- Turns a selector rotor in seven steps of 30° and two of 75°, one on each side of rest 0°, and is locked between steps.
- Heights count from the driver's mid-plane. The driver's axis is 176 mm away. Its crank ends at height 8 mm; its locking barrel is 60 mm across.
- Two 16 mm pins stand on one line of the crank: at radius 45.6 mm up to height 31, and at 107.1 mm up to height 18. Driver torque: 120 N m at most.
- The rotor's sleeve has a 107.8 mm seat and a flange from height 32, with M6 threads at ±100° and ±160° and 8 mm dowels at ±130°, all on radius 75 mm.
- A pin with a 10 x 10 mm shank is pressed in from the flange side at radius 112 mm, 37.5° from rest 0°: left on one rotor, right on the other.
- Cables with 600 A AC pass through the sleeve.
- Oil, 105 °C. 600 a year.

Two step sizes need two cranks, so the wheel has two layers. A 12 mm disc carries seven short slots for the 30° steps. Below it, a 10 mm sector carries two deep slots for the 75° steps, in which the long pin comes within 69 mm of the axis. In short steps this pin passes under the disc. In wide steps, pockets in the disc give the short pin room.

At 120 N m the short pin presses with 120 / 0.0456 = 2,630 N on 11 mm of slot, about 1,050 MPa of contact pressure. Plate of 450 HB stands that and needs no hardening after milling, which could warp the slots.

Slots are 17 mm wide for 16 mm pins. Nine arcs of 60.6 mm fit the barrel with 0.3 mm of play and hold each rest.

A closed steel ring round the cables would heat up, so a 2 mm slit runs from the bore into one short slot. Pin seats on both sides of rest 0° let one wheel serve both rotors.

The part in FreeCAD (millimetres):

```python
"""Geneva wheel."""

import math

import FreeCAD as App
import Part
from FreeCAD import Vector

M6_HOLE = 6.6
M6_SEAT = 11
FINE_PITCH = 30
WIDE_PITCH = 75
K_ANGLE = 180  # the lone position, 75 degrees from both its neighbours: rest 0
FINE_ANGLES = [K_ANGLE + WIDE_PITCH + FINE_PITCH * k - 360 for k in range(8)] + [K_ANGLE]
DOWEL_D = 8
DRIVER_X = -176
WHEEL_FROM = 10
WHEEL_MID = 20
WHEEL_TO = 32
SHORT_CRANK = -DRIVER_X * math.sin(math.radians(FINE_PITCH / 2))
PIN_SHANK_D = 10
SLOT_W = 17
WHEEL_R, WHEEL_HORN_R, WHEEL_ROOT_R, WHEEL_SEAT, WHEEL_SLIT, BARREL_D, LOCK_PLAY = 166, 156, 121, 26, 2, 60, 0.3
STAR_PIN_R = 112
OUTER_SLEEVE_D = 108
BOTH = (1, -1)


def polar(r, angle):
    return r * math.cos(math.radians(angle)), r * math.sin(math.radians(angle))


def spin(shape, angle):
    return shape.rotated(Vector(0, 0, 0), Vector(0, 0, 1), angle)


WHEEL_SCREWS, WHEEL_DOWELS = ([polar(75, way * a) for a in angles for way in BOTH] for angles in ((100, 160), (130,)))
STAR_PIN_SEATS = [polar(STAR_PIN_R, way * WIDE_PITCH / 2) for way in BOTH]


def sector(r, z0, z1, arc):
    pie = Part.makeCylinder(r, z1 - z0, Vector(0, 0, z0), Vector(0, 0, 1), arc[1] - arc[0])
    return spin(pie, arc[0])


def hoop(r0, r1, z0, z1, arc):
    return sector(r1, z0, z1, arc).cut(boss(2 * r0, z0, z1)).removeSplitter()


def boss(d, z0, z1, at=(0, 0)):
    return Part.makeCylinder(d / 2, z1 - z0, Vector(at[0], at[1], z0))


def bore(shape, d, z0, z1, at=((0, 0),)):
    return shape.cut([boss(d, z0, z1, point) for point in at])


def block(x0, x1, width, z0, z1):
    return Part.makeBox(x1 - x0, width, z1 - z0, Vector(x0, -width / 2, z0))


def oval(x0, x1, width, z0, z1):
    """A round-ended bar between two centres."""
    r = width / 2
    a, b = Vector(x0, -r, z0), Vector(x1, -r, z0)
    c, d = Vector(x1, r, z0), Vector(x0, r, z0)
    wire = Part.Wire([
        Part.LineSegment(a, b).toShape(),
        Part.Arc(b, Vector(x1 + r, 0, z0), c).toShape(),
        Part.LineSegment(c, d).toShape(),
        Part.Arc(d, Vector(x0 - r, 0, z0), a).toShape(),
    ])
    return Part.Face(wire).extrude(Vector(0, 0, z1 - z0))


def make_geneva_wheel():
    """Seven short slots for the 30 degree steps, and two deep ones in a raised sector for the 75 degree steps."""
    a, rests = -DRIVER_X, [K_ANGLE - angle for angle in FINE_ANGLES]
    wide = [way * WIDE_PITCH / 2 for way in BOTH]

    # for the short crank's pin
    room = hoop(WHEEL_ROOT_R, a + 10, WHEEL_MID, WHEEL_TO, (9 - WIDE_PITCH / 2, WIDE_PITCH / 2 - 9))
    room = room.makeFillet(6.5, [e for e in room.Edges if e.BoundBox.ZLength > 1])

    # raised sector
    wheel = sector(WHEEL_R, WHEEL_FROM, WHEEL_MID, (-WIDE_PITCH / 2, WIDE_PITCH / 2))
    wheel = wheel.multiFuse([spin(block(0, WHEEL_R, 52, WHEEL_FROM, WHEEL_MID), angle) for angle in wide])
    wheel = wheel.removeSplitter().common(boss(2 * WHEEL_ROOT_R, WHEEL_FROM, WHEEL_MID))
    wheel = wheel.cut([spin(oval(0, a, SLOT_W, WHEEL_FROM, WHEEL_MID), angle) for angle in wide])

    # disc with its rests and slots
    wheel = wheel.fuse(boss(2 * WHEEL_R, WHEEL_MID, WHEEL_TO)).removeSplitter()
    wheel = bore(wheel, BARREL_D + 2 * LOCK_PLAY, WHEEL_MID, WHEEL_TO, [polar(a, angle) for angle in rests])
    slot = oval(a - SHORT_CRANK - 1, a, SLOT_W, WHEEL_MID, WHEEL_TO)
    wheel = wheel.cut([spin(slot, angle - FINE_PITCH / 2) for angle in rests[:7]])
    wheel = wheel.cut(hoop(WHEEL_HORN_R, a, WHEEL_MID, WHEEL_TO, (-WIDE_PITCH, WIDE_PITCH)))
    wheel = wheel.cut([spin(room, angle) for angle in wide])

    wheel = bore(wheel, OUTER_SLEEVE_D, WHEEL_FROM, WHEEL_TO)
    wheel = bore(wheel, PIN_SHANK_D, WHEEL_MID, WHEEL_TO, STAR_PIN_SEATS)
    wheel = bore(wheel, M6_HOLE, WHEEL_MID, WHEEL_TO, WHEEL_SCREWS)
    wheel = bore(wheel, M6_SEAT, WHEEL_MID, WHEEL_SEAT, WHEEL_SCREWS)
    wheel = bore(wheel, DOWEL_D, WHEEL_MID, WHEEL_TO, WHEEL_DOWELS)
    wheel = wheel.cut(block(-WHEEL_R, 0, WHEEL_SLIT, WHEEL_MID, WHEEL_TO))  # so that no steel closes round the leads
    return wheel.removeSplitter()


result = make_geneva_wheel()
Part.show(result)
```
